Please design the beam that carries the track of our cart and pole rig. Datum: beam centre, top face; x lengthwise, y to the back.

- Uprights, 60 mm square, stand under it at x ±610; their brackets take M5 screws on lines y ±15.
- Rod supports: M5 on top at x -681 and 620, y ±15 and ±45.
- Left plate on top: M4 at x -741 and -722, y ±45. Right plate: M5 at x 686 and 738, y ±45.
- Motor plate underneath: M5 at x 706 and 738, y ±45. It slides 5 mm each way along x, led by two 8 mm dowels at y 15. Its jack screw pushes on the right end with 124 N, at y 57.5, 4 mm above the underside. The motor's body starts at x 756.
- A bearing unit, 40 mm across, hangs 35 mm down at x -718, y -6.
- A 5.6 mm motor lead runs along the back.

Two people carry the rig. Twenty a year.

Nearly every neighbour sits on lines 30 mm apart and some must slide, which is what a slotted profile offers. I take catalogue 30 × 120 in 6063-T6, bought anodised and sawn to 1,500 mm. Its four top and four bottom slots fall on y ±15 and ±45, so no screw hole is drilled.

The slots are 8.2 mm wide and lead the 8 mm dowels with 0.2 mm of play. The rear slot is 9 mm deep and takes the motor's lead. The jack screw meets solid metal, because the corner between the bottom and rear slots is full there.

The section is about 1,140 mm², so the beam weighs 4.6 kg; a solid bar would weigh 14.6 kg.

The only cut besides the saw's is a routed well, 44 mm across. It leaves 2 mm round the bearing unit and 10 mm to the beam's end. It goes right through, since the unit is deeper than the beam.

The model, in build123d:

```python
"""Beam. z = 0 is at mid-height, 15 mm below the top face that the brief measures from; x and y are the brief's."""

import math
from build123d import *

SLOT_PITCH, SLOT_OPEN, SLOT_WIDE, SLOT_LIP, SLOT_SIDE, SLOT_DEEP = 30, 8.2, 16.5, 2.2, 5, 9
PROFILE_WALL = 1.8
PROFILE_R = 2
CORE_D = 6.8
BEAM_L = 1500
BEAM_H = SLOT_PITCH
BEAM_W = 4 * SLOT_PITCH
INNER_SLOT, OUTER_SLOT = SLOT_PITCH / 2, 1.5 * SLOT_PITCH
BELT_PITCH = 3
BELT_BACK = 1.2
PITCH_LINE = 0.381
DRIVE_TEETH, RETURN_TEETH = 32, 16  # tooth counts
DRIVE_R, RETURN_R = (n * BELT_PITCH / math.tau - PITCH_LINE for n in (DRIVE_TEETH, RETURN_TEETH))
ROLLER_Y = INNER_SLOT
ROLLER_D = 25
STRAND_Y = ROLLER_Y - ROLLER_D / 2  # the back of the strand that the cart grips
RETURN_X, RETURN_Y = -718, STRAND_Y - BELT_BACK - RETURN_R
WELL_D = 44
SIDES = (-1, 1)


def slot_outline():
    """A T-slot that opens at y = 0 and goes down."""
    floor = SLOT_WIDE / 2 - (SLOT_DEEP - SLOT_SIDE)
    half = [(SLOT_OPEN / 2, 1), (SLOT_OPEN / 2, -SLOT_LIP), (SLOT_WIDE / 2, -SLOT_LIP), (SLOT_WIDE / 2, -SLOT_SIDE), (floor, -SLOT_DEEP)]
    return [(-x, y) for x, y in half] + half[::-1]


def slotted(width, height, top_slots, side_slots, cores, room):
    """A profile's section: slots on four sides, screw cores, and a hollow that keeps one wall from both."""
    seats = [Location((x, s * height / 2), 90 - 90 * s) for x in top_slots for s in SIDES]
    seats += [Location((s * width / 2, y), -90 * s) for y in side_slots for s in SIDES]
    with BuildSketch() as slot:
        Polygon(*slot_outline(), align=None)
    with BuildSketch() as section:
        RectangleRounded(width, height, PROFILE_R)
        with Locations(*seats):
            add(slot.sketch, mode=Mode.SUBTRACT)
        with Locations(*cores):
            Circle(CORE_D / 2, mode=Mode.SUBTRACT)
        add(hollow(room, seats, cores), mode=Mode.SUBTRACT)
    return section.sketch


def hollow(room, seats, cores):
    core_block = [CORE_D + 2 * PROFILE_WALL + 0.2, 2 * CORE_D]
    side, deep = SLOT_SIDE + PROFILE_WALL * math.tan(math.pi / 8), SLOT_DEEP + PROFILE_WALL
    wide = SLOT_WIDE / 2 + PROFILE_WALL
    half = [(wide, 0), (wide, -side), (wide - deep + side, -deep)]
    with BuildSketch() as void:
        Rectangle(*room)
        with Locations(*seats):
            Polygon(*[(-x, y) for x, y in half], *half[::-1], align=None, mode=Mode.SUBTRACT)
        with Locations(*cores):
            Rectangle(*core_block, mode=Mode.SUBTRACT)
    return Sketch([f for f in void.faces() if f.area > 20])


def beam_section():
    slots = (-OUTER_SLOT, -INNER_SLOT, INNER_SLOT, OUTER_SLOT)
    return slotted(BEAM_W, BEAM_H, slots, (0,), [(x, 0) for x in slots], (2 * OUTER_SLOT, BEAM_H - 2 * PROFILE_WALL))


with BuildPart() as beam:
    with BuildSketch(Plane.YZ):
        add(beam_section())
    extrude(amount=BEAM_L / 2, both=True)
    with Locations((RETURN_X, RETURN_Y)):  # well for the return spindle and its encoder
        Cylinder(WELL_D / 2, BEAM_H, mode=Mode.SUBTRACT)

result = beam.part
```
